Design the main shell of a rail cart's control enclosure: back, floor and roof. Flat ends and a front rim are welded to it, and the whole must reach IP54 in gritty, splashed surroundings. It hangs upright on four M6 rubber mounts, 340 × 236 mm apart, in a space 600 mm wide, 380 high and 190 deep. From the centre of the back, across and up, it carries a terminal strip with fixings 480 mm apart at 0/−70, and three modules with fixings 116 mm apart, one above the other, centred at −208/45, 65/45 and 182/45. The deepest module stands 120 mm. A relay board at −72/50 has six fixings, at the corners and long-side middles of 165 × 80 mm. Fourteen cables of 6 to 11 mm enter. Only 40 are needed a year.

Water runs down, so every cable enters through the floor, and back and roof stay free of entries. One sheet folded twice makes all three walls with no seam between them, and leaves plain edges for the welded ends and rim. At 40 a year that is laser-cut and folded DC01, 1.5 mm thick, powder coated after welding.

The finished box is 560 × 300 × 140 mm. Its depth leaves 18 mm in front of the 120 mm module.

Fourteen 20.5 mm holes for M20 glands stand 34 mm apart, so that their 26 mm lock nuts can turn, and 40 mm in front of the back. The back has four 6.6 mm holes for the mounts. Eight 5 mm holes take pressed-in studs for strip and modules, and six of 4.2 mm take the board's standoffs. Pressed studs close their own holes, so only the four mount screws and the standoffs' open bores still need sealing.

The model, in CadQuery:

```python
"""Control box. Back, floor and roof, folded to a U."""

import cadquery as cq

BOX = (560, 300, 140)
BOX_T = 1.5
BOX_HOLES = (340, 236)
GLANDS, GLAND_H, GLAND_D = [(k - 6.5) * 34 for k in range(14)], 40, 20
STRIP_AT = (0, -70)
STRIP_PITCH = 480
CONVERTER_AT = (-208, 45)
RECEIVER_AT = (65, 45)
MODULE_PITCH = 116
SAFETY_AT = (182, 45)
BOARD_AT = (-72, 50)
BOARD_HOLES = (165, 80)
CLEAR = {3: 3.4, 5: 5.5, 6: 6.6, 8: 9, 10: 11, 12: 13.5, 16: 17.5, 20: 22, 24: 26}


def grid(pitch, centre=(0, 0)):
    """The corners of a rectangular hole pattern, or two holes if one pitch is 0."""
    return sorted({(centre[0] + i * pitch[0] / 2, centre[1] + j * pitch[1] / 2) for i in (-1, 1) for j in (-1, 1)})


BOX_STUDS = [*grid((STRIP_PITCH, 0), STRIP_AT), *(p for at in (CONVERTER_AT, RECEIVER_AT, SAFETY_AT) for p in grid((0, MODULE_PITCH), at))]
BOARD_SCREWS = grid(BOARD_HOLES) + grid((0, BOARD_HOLES[1]))
STANDOFFS = [(BOARD_AT[0] + x, BOARD_AT[1] + y) for x, y in BOARD_SCREWS]

# the inside radius of the bends is one thickness
inside = (
    cq.Workplane("XY", origin=(0, 0, BOX_T))
    .box(BOX[0], BOX[1] - 2 * BOX_T, BOX[2], centered=(True, True, False))
    .edges("|X and <Z")
    .fillet(BOX_T)
)
box = (
    cq.Workplane("XY")
    .box(BOX[0] - 2 * BOX_T, BOX[1], BOX[2], centered=(True, True, False))
    .edges("|X and <Z")
    .fillet(2 * BOX_T)
    .cut(inside)
)

box = (
    box.copyWorkplane(cq.Workplane("XY", origin=(0, 0, BOX_T)))
    .pushPoints(grid(BOX_HOLES))
    .hole(CLEAR[6])
    .pushPoints(BOX_STUDS)
    .hole(5)
    .pushPoints(STANDOFFS)
    .hole(4.2)
)
box = (
    box.copyWorkplane(cq.Workplane("XZ", origin=(0, -BOX[1] / 2, 0)))
    .pushPoints([(x, GLAND_H) for x in GLANDS])
    .hole(GLAND_D + 0.5, 2 * BOX_T)
)

result = box
```
